- Carries the rotor of a small brushless motor and drives a reducer's sun gear.
- Datum: rear end z = 0, with a sensor reading the angle just behind it.
- Sensor magnet 6 x 2.5, bonded flush into the rear end.
- Rear ball bearing: bore 8, z 1.5 to 5.5, inner ring 9.8 across.
- Magnet ring: bore 9, z 8.5 to 17.5, bonded; it goes on from the rear.
- Front ball bearing: bore 4, z 21.5 to 25.5, inner ring 5.6 across.
- Both inner rings are a light press. A spring on the rear bearing preloads the pair with 15 N toward the front.
- Sun gear: bore 3 with a flat, 2.5 over the flat, z 27.3 to 31.8. It must slip on blind.
- Torque up to 0.06 N m at about 2,400 rpm; 800 a year.

A magnet sits inside this shaft, so the steel around it must not draw its field away from the sensor. Stainless 303 is practically non-magnetic and turns well. The shaft is turned from both ends, and all seats are ground in one holding, so rotor and bearings share an axis.

From the rear the diameters climb: 8.005 mm for the bearing, 8.97 for the magnet ring with its glue gap, then an 11 mm collar that stops the ring. In front of it a 5.4 mm shoulder backs the small bearing on its 4.005 mm seat, without touching the outer ring.

The magnet's hole leaves a 1 mm wall under the rear bearing, enough for a light press.

The nose is 2.98 mm with a flat 4.5 mm long. Its rim is chamfered 0.3 mm and the flat leads in over 0.5 mm, so it finds the gear unseen. As a round section, 16 x 60 / (π x 2.98³) gives only 12 MPa.

The model, in FreeCAD:

```python
"""Rotor shaft. Z = 0 is the rear end, which holds the encoder magnet."""

import FreeCAD as App
import Part
from FreeCAD import Vector

CAP_H = 7.5
BODY_H = 53
LEAD = 0.3  # chamfer of the rear end, the front bearing's seat and the nose
REDUCER_WALL = 3
FRONT_BEARING = (4, 9, 4, 5.6)  # 684
REAR_BEARING = (8, 14, 4, 9.8)  # MR148; it passes through the stator
JOURNAL_OVER = 0.005
REDUCER_L = 20
INPUT_D, INPUT_FLAT, INPUT_L, KEY_PLAY = 3, 2.5, 6, 0.02
STACK_L = 8
ROTOR_BORE = 9
ROTOR_L = 9
GLUE_GAP = 0.03
FLANGE_RIM = 1
HOUSING_L = 27
HOUSING_FLOOR = 8
STATOR_SEAT = 11.5
COLLAR_D, COLLAR_H, SHOULDER_D, TAIL, NOSE_CUT, NOSE_LEAD = 11, 1.5, 5.4, 1.5, 4.5, 0.5
MAGNET_D, MAGNET_H = 6, 2.5
HEAD_Z = CAP_H + BODY_H
REDUCER_Z = HEAD_Z - REDUCER_WALL
MOTOR_Z = REDUCER_Z - REDUCER_L
HOUSING_Z = MOTOR_Z - FLANGE_RIM - HOUSING_L
SHAFT_Z = HOUSING_Z + HOUSING_FLOOR - REAR_BEARING[2] - TAIL
STACK_Z = HOUSING_Z + STATOR_SEAT
ROTOR_Z = STACK_Z + (STACK_L - ROTOR_L) / 2
SHAFT_STEPS = (  # diameter, and where it ends above the rear end
    (REAR_BEARING[0] + JOURNAL_OVER, TAIL + REAR_BEARING[2]),
    (ROTOR_BORE - GLUE_GAP, ROTOR_Z + ROTOR_L - SHAFT_Z),
    (COLLAR_D, ROTOR_Z + ROTOR_L + COLLAR_H - SHAFT_Z),
    (SHOULDER_D, MOTOR_Z - FRONT_BEARING[2] - SHAFT_Z),
    (FRONT_BEARING[0] + JOURNAL_OVER, MOTOR_Z - SHAFT_Z),
    (INPUT_D - KEY_PLAY, MOTOR_Z + INPUT_L - SHAFT_Z),
)

length, flat = SHAFT_STEPS[-1][1], INPUT_FLAT - INPUT_D / 2 - KEY_PLAY
steps = []
start = 0
for d, end in SHAFT_STEPS:
    steps.append(Part.makeCylinder(d / 2, end - start, Vector(0, 0, start)))
    start = end
shaft = steps[0].multiFuse(steps[1:]).removeSplitter()

rims = [e for e in shaft.Edges if isinstance(e.Curve, Part.Circle)]
ends = ((SHAFT_STEPS[0][0], 0), SHAFT_STEPS[4], SHAFT_STEPS[5])
shaft = shaft.makeChamfer(LEAD, [e for e in rims if any(abs(e.Curve.Radius - d / 2) + abs(e.Curve.Center.z - z) < 0.001 for d, z in ends)])
shaft = shaft.cut(Part.makeCylinder((MAGNET_D + GLUE_GAP) / 2, MAGNET_H))

# the flat that drives the sun gear, with its lead-in
profile = Part.makePolygon([
    Vector(flat, -INPUT_D, length - NOSE_CUT),
    Vector(INPUT_D, -INPUT_D, length - NOSE_CUT),
    Vector(INPUT_D, -INPUT_D, length),
    Vector(flat - NOSE_LEAD, -INPUT_D, length),
    Vector(flat, -INPUT_D, length - NOSE_LEAD),
    Vector(flat, -INPUT_D, length - NOSE_CUT),
])
shaft = shaft.cut(Part.Face(profile).extrude(Vector(0, 2 * INPUT_D, 0)))

result = shaft
Part.show(result)
```
